We need a hand-tightened fitting that seals and holds a 1/16 in tube, steel or PEEK, 1.588 ± 0.025 mm, in any standard 10-32 coned port. The tube passes right through it and on into the port.

Taking the port's mouth as zero: thread 4.83 x 0.794 mm, full to 5.5 mm deep in our own port; cone of 40°, 4.05 mm wide at 5.0 mm, narrowing to a 1.65 mm bore. Outside the mouth there is room for 14 mm of length and 12 mm across.

Line pressure of 276 bar pushes the tube out with 55 N. Fingers give about 400 N·mm, 450 at most. It meets water, methanol and acetonitrile, is autoclaved at 121 °C when loose, and may not bring metal near the sample. Loose small pieces are unwelcome, as one person does our bench work. Quantity: 10,000 a year.

A loose ferrule would be one more piece to handle, so the nut carries its own nose. It is PEEK, for the solvents and the heat, and is moulded complete.

The nose is 27° in a 40° seat and ends in a lip 2.1 mm across and 0.23 mm thick. With the tip 7.97 mm deep it overlaps the seat by 0.21 mm on the diameter, over its last 0.85 mm only. That short band closes the lip on the tube.

The bore is 1.64 mm for the last 1.5 mm and wider behind, where a 5 mm recess cores out the head and funnels the tube in. The thread reaches 4.84 mm, short of the port's 5.5.

A ribbed head 9.9 mm across needs 45 N each from finger and thumb at 450 N·mm. The thread forms in two slides, but the nose lies in a one-piece cavity, so no parting line crosses the seal.

The model, in FreeCAD:

```python
"""Large nut, standing on the end face of its head at z = 0. With the nut tight, the port's mouth is at z = 11.5 and the port deepens towards +z."""

from math import pi, radians, tan
import FreeCAD as App
import Part
from FreeCAD import Vector

RIBS = 52
RIB_DEPTH = 0.45  # of the ribs' spacing
FUNNEL_ANGLE, RECESS_DRAFT, RECESS_ROUND = 90, 1, 1  # a recess cores out the head and leads the tube in
CLOSE_L, CLOSE_ANGLE, CORE_DRAFT = 1.5, 10, 0.5  # a nut's bore narrows to a sliding fit only behind its lip
LARGE_THREAD_D = 4.83
LARGE_SEAT_D, LARGE_SEAT_DEPTH, LARGE_SEAT_ANGLE = 4.05, 5.0, 40  # the standard's cone, from the thread's minor diameter
LARGE_SQUEEZE = 0.21  # on the diameter, as drawn; the last of the torque wedges the lip a little deeper
TUBE_BORE, LARGE_LEAD_BORE = 1.64, 1.75
LARGE_OUT = 11.5  # the tight nut stands this far out of the port's mouth
LARGE_HEAD_D, LARGE_HEAD_L, LARGE_CHAMFER = 9.9, 9.3, 0.8
LARGE_HEAD_DRAFT = 0.75
LARGE_NECK_D, LARGE_NECK_L = 5.7, 0.5
LARGE_NOSE_D, LARGE_LIP_D, LARGE_NOSE_ANGLE = 3.6, 2.1, 27  # sharper than its seat, it bears over its last millimetre
LARGE_RECESS_D, LARGE_RECESS_L = 5.0, 6.0

ORIGIN, AXIS = Vector(0, 0, 0), Vector(0, 0, 1)


def cone_length(wide, narrow, included):
    return (wide - narrow) / 2 / tan(radians(included / 2))


def drafted(d, length, draft):
    return d - 2 * length * tan(radians(draft))


LARGE_NUT_L = LARGE_OUT + LARGE_SEAT_DEPTH + cone_length(LARGE_SEAT_D, LARGE_LIP_D - LARGE_SQUEEZE, LARGE_SEAT_ANGLE)
LARGE_NOSE_L = cone_length(LARGE_NOSE_D, LARGE_LIP_D, LARGE_NOSE_ANGLE)
LARGE_ENGAGED = LARGE_NUT_L - LARGE_NOSE_L - LARGE_OUT
LARGE_THREAD = (LARGE_HEAD_L + LARGE_NECK_L, LARGE_OUT + LARGE_ENGAGED)  # from and to, along the nut
LARGE_RIBS_L = LARGE_HEAD_L - LARGE_CHAMFER


def half_section(*outline):
    """The face to revolve, from corners given as (diameter, z)."""
    points = [Vector(d / 2, 0, z) for d, z in outline]
    return Part.Face(Part.makePolygon(points + points[:1]))


def stem(thread_d, start, end, nose_d):
    """Corners of a male thread, with its lead-in down to the foot of the nose."""
    return [(thread_d, start), (thread_d, end - (thread_d - nose_d) / 2), (nose_d, end)]


def recess(d, length, hole_d, hole_end):
    """Corners of a head's recess, its funnel, and the drafted hole that runs on from it."""
    floor_d = drafted(d, length, RECESS_DRAFT)
    hole_from = length + cone_length(floor_d, hole_d, FUNNEL_ANGLE)
    return [(0, 0), (d, 0), (floor_d, length), (drafted(hole_d, hole_from - hole_end, CORE_DRAFT), hole_from), (hole_d, hole_end)]


def passage(recess_d, recess_l, lead_bore, close_bore, length):
    """Corners of the way through a nut: recess, funnel, lead bore and close bore."""
    lead_to = length - CLOSE_L - cone_length(lead_bore, close_bore, CLOSE_ANGLE)
    return [*recess(recess_d, recess_l, lead_bore, lead_to), (close_bore, length - CLOSE_L), (close_bore, length), (0, length)]


def grooves(d, widest_at, end, draft):
    """The square vees between the ribs of a grip that is d across at widest_at; they run from z = 0 to end."""
    depth = RIB_DEPTH * pi * d / RIBS
    run = Vector(end * tan(radians(draft)), 0, end)
    r = drafted(d, widest_at, draft) / 2
    square = Part.makePolygon([Vector(r + depth, 0, 0), Vector(r, depth, 0), Vector(r - depth, 0, 0),
                               Vector(r, -depth, 0), Vector(r + depth, 0, 0)])
    vee = Part.Face(square).extrude(run)
    return [vee.rotated(ORIGIN, AXIS, (i + 0.5) * 360 / RIBS) for i in range(RIBS)]


end_d = drafted(LARGE_HEAD_D, LARGE_RIBS_L - LARGE_CHAMFER, LARGE_HEAD_DRAFT)

# Chamfered head, neck, thread and nose
nut = half_section((0, 0), (end_d - 2 * LARGE_CHAMFER, 0), (end_d, LARGE_CHAMFER), (LARGE_HEAD_D, LARGE_RIBS_L),
                   (LARGE_HEAD_D - 2 * LARGE_CHAMFER, LARGE_HEAD_L), (LARGE_NECK_D, LARGE_HEAD_L),
                   *stem(LARGE_THREAD_D, *LARGE_THREAD, LARGE_NOSE_D), (LARGE_LIP_D, LARGE_NUT_L), (0, LARGE_NUT_L))
nut = nut.revolve(ORIGIN, AXIS, 360)
nut = nut.rotated(ORIGIN, AXIS, 90 / RIBS)  # the seam falls in a groove, so that no rib is split
nut = nut.cut(grooves(LARGE_HEAD_D, LARGE_RIBS_L, LARGE_RIBS_L, LARGE_HEAD_DRAFT))

# Recess, lead bore and tube bore
bore = half_section(*passage(LARGE_RECESS_D, LARGE_RECESS_L, LARGE_LEAD_BORE, TUBE_BORE, LARGE_NUT_L))
bore = bore.revolve(ORIGIN, AXIS, 360)
bore = bore.makeFillet(RECESS_ROUND, [e for e in bore.Edges if abs(e.CenterOfMass.z - LARGE_RECESS_L) < 1e-4])
nut = nut.cut(bore)

result = nut
Part.show(result)
```
